Between a 30 mm floor plate and a 39.8 mm top plate, a robot's pedestal needs its upright; the top plate measures 470 x 480 mm and its upper face must lie 640 mm above the floor. The robot's feet are screwed into eight M20 holes, tapped right through the top plate at (±150, ±183) and (±183, ±150) mm from its middle; the screws reach 27 mm in. Four ribs, 20 mm thick and 470 mm high, stand on the floor plate and need a flat surface to lean on at the middle of each side. The robot bends the upright with up to 17 kN m in any direction and twists it with 9.8 kN m, its tool is 2.5 m away and should hardly move under that, and the yearly need is 1,000.

The plates fix the length: 640 − 30 − 39.8 = 570.2 mm. Bending comes from every side and there is twist as well, so I want a closed section that is equally stiff both ways. A round tube would do that, but the ribs need flat sides.

Square tube, 350 mm with a 12 mm wall, fits under the top plate with at least 60 mm to spare all round. Its second moment is about 2.95 × 10⁸ mm⁴. Under 17 kN m it sees 10 MPa, or 14 MPa at a corner when it is bent along a diagonal, and tilts by 17 × 10⁶ × 570 / (210 000 × 2.95 × 10⁸) = 0.16 mrad, or 0.4 mm at the tool. The twist turns its top by 9.8 × 10⁶ × 570 / (81 000 × 4.7 × 10⁸) = 0.15 mrad, which moves the tool another 0.4 mm, sideways. Stiffness sets the size, so ordinary S235 is enough.

It is sawn square from stock tube, with 30 mm outside corners, and one wall gets a 12 mm hole 470 mm up.

The tube is welded to the top plate all round, and the plate's eight M20 holes stand over its corners. Tapped right through, each thread would overlap the tube's edge by 1.7 mm and cut the weld. So I ask the top plate's designer to make those holes blind, and to have them drilled after welding: 34 mm deep with a 140° point, and tapped 29 mm deep. That still takes the screws, which reach 27 mm in, and leaves 39.8 − 34 − 3.2 = 2.6 mm of plate over the weld. The tube then keeps its size and its whole weld.

The part in CadQuery (millimetres):

```python
"""Column. Its lower end is at z = 0, on the floor plate and so 30 mm above the floor."""

import cadquery as cq

PEDESTAL_H = 640

FLOOR_T = 30
COLUMN_W, COLUMN_WALL, COLUMN_R = 350, 12, 30
TOP_T = 39.8
COLUMN_H = PEDESTAL_H - FLOOR_T - TOP_T
COLUMN_HOLE = ((130, -COLUMN_W / 2, 470), 12, COLUMN_WALL)


def rounded_bar(w, r):
    """A square bar of the column's height with rounded upright edges."""
    return cq.Workplane("XY").rect(w, w).extrude(COLUMN_H).edges("|Z").fillet(r)


def blind_hole(spot, d, depth):
    """Drilled half a diameter deeper than it is used."""
    return cq.Workplane("XZ", origin=spot).circle(d / 2).extrude(-(depth + d / 2))


result = (
    rounded_bar(COLUMN_W, COLUMN_R)
    .cut(rounded_bar(COLUMN_W - 2 * COLUMN_WALL, COLUMN_R - COLUMN_WALL))
    .cut(blind_hole(*COLUMN_HOLE))
)
```
